- The live core of a torch plug: takes current, gas, wire liner and two trigger contacts from cable to machine socket.
- Datum: the contact face, on the plug's axis, seen from the socket.
- Socket: 31 mm face; 15.2 mm bore, 28 mm deep; gas port 11 mm above the axis; two 2 mm trigger contacts on the same 11 mm radius, 15° above and below the right-hand horizontal.
- Trigger pins come in sleeves for 3.2 mm holes.
- Gas spigot: a separate brass tube, 5 mm outside with a 2 mm bore, soldered 3 mm deep into the face. It stands 9 mm out, and its O-ring seals in the socket's 5.1 mm gas port.
- Ring nut: pulls from behind through a shoulder with a 27.4 mm hole, 6.2 mm behind the face.
- Liner: 4 mm, held at the front by an M10 x 1 nut that ends 27.5 mm ahead.
- Cable: strands and gas tube arrive from behind.
- Insulating housing: 27.15 mm bore from 14 mm back, one M5 screw 38 mm back, above the axis.
- Loads: 200 A, 200 N pull. 3,000 a year.

One turned piece of C360 brass does all the joining, so current crosses no extra joint. In front is a 15 mm spigot ending in the M10 thread. The 30 mm flange behind the face is what the ring nut pulls on, and a 12 mm tail at the rear takes the cable's crimp. With the 5 mm bore the tail has 93 mm², or 2.1 A/mm².

The nut has to pass over the body, which is therefore 27 mm across. The trigger holes reach 12.6 mm from the axis, so only 0.9 mm of brass stays outside them. The connector fixes both sizes, and this wall carries nothing but an insulating sleeve.

Gas enters through the gas spigot, which is soldered into a short 5.1 mm port in the face. From the port's floor a 2 mm hole slants inward at 24° and meets the bore about 22 mm back, where gas flows on round the liner. It needs no plug and no side opening. The cross holes and ports are drilled in jigs.

CAD program (CadQuery, mm):

```python
"""Plug block."""

from math import cos, radians, sin
import cadquery as cq

GAS_PORT, *PIN_PORTS = [(11 * cos(radians(a)), 11 * sin(radians(a))) for a in (90, 165, 195)]


def drilled(d, depth):
    return turned((0, 0), (d, 0), (d, -depth), (0, -depth - 0.3 * d))


def turned(*profile):
    """Revolves (diameter, z) points about z."""
    return (
        cq.Workplane("XZ")
        .polyline([(d / 2, z) for d, z in profile])
        .close()
        .revolve(360, (0, 0), (0, 1))
    )


PLUG_BACK, PLUG_TAIL, PLUG_SEAT = -43, -61, 27
PLUG_SCREW = (0, PLUG_SEAT / 2, -38)  # it holds the housing, and is nylon because the block is live
PLUG_PROFILE = [(8.6, 22), (10, 21.3), (10, 14), (8.4, 14), (8.4, 12), (14, 12), (15, 11.5), (15, 0), (30, 0), (30, -6),
                (PLUG_SEAT, -6), (PLUG_SEAT, PLUG_BACK), (12, PLUG_BACK), (12, PLUG_TAIL + 1), (11, PLUG_TAIL)]
PLUG_PINS = [(-x, y) for x, y in PIN_PORTS]
GAS_SLANT = cq.Plane(
    origin=(*GAS_PORT, -3),
    xDir=(1, 0, 0),
    normal=(0, -sin(radians(156)), cos(radians(156))),
)

plug = turned(*PLUG_PROFILE, (5, PLUG_TAIL), (5, 22))

pin_holes = cq.Workplane("XY").pushPoints(PLUG_PINS).circle(3.2 / 2).extrude(PLUG_BACK)
gas_port = drilled(5.1, 3).translate((*GAS_PORT, 0))
gas_slant = cq.Workplane(GAS_SLANT).workplane(offset=-1).circle(2 / 2).extrude(25)
plug = plug.cut(pin_holes).cut(gas_port).cut(gas_slant)

screw_clearance = cq.Workplane("XZ", origin=PLUG_SCREW).circle(5 / 2).extrude(7)  # tapped M5, 7 deep: drawn at the thread's major diameter
screw_hole = drilled(4.2, 8.5).rotate((0, 0, 0), (1, 0, 0), -90).translate(PLUG_SCREW)
plug = plug.cut(screw_clearance).cut(screw_hole)

result = plug
```
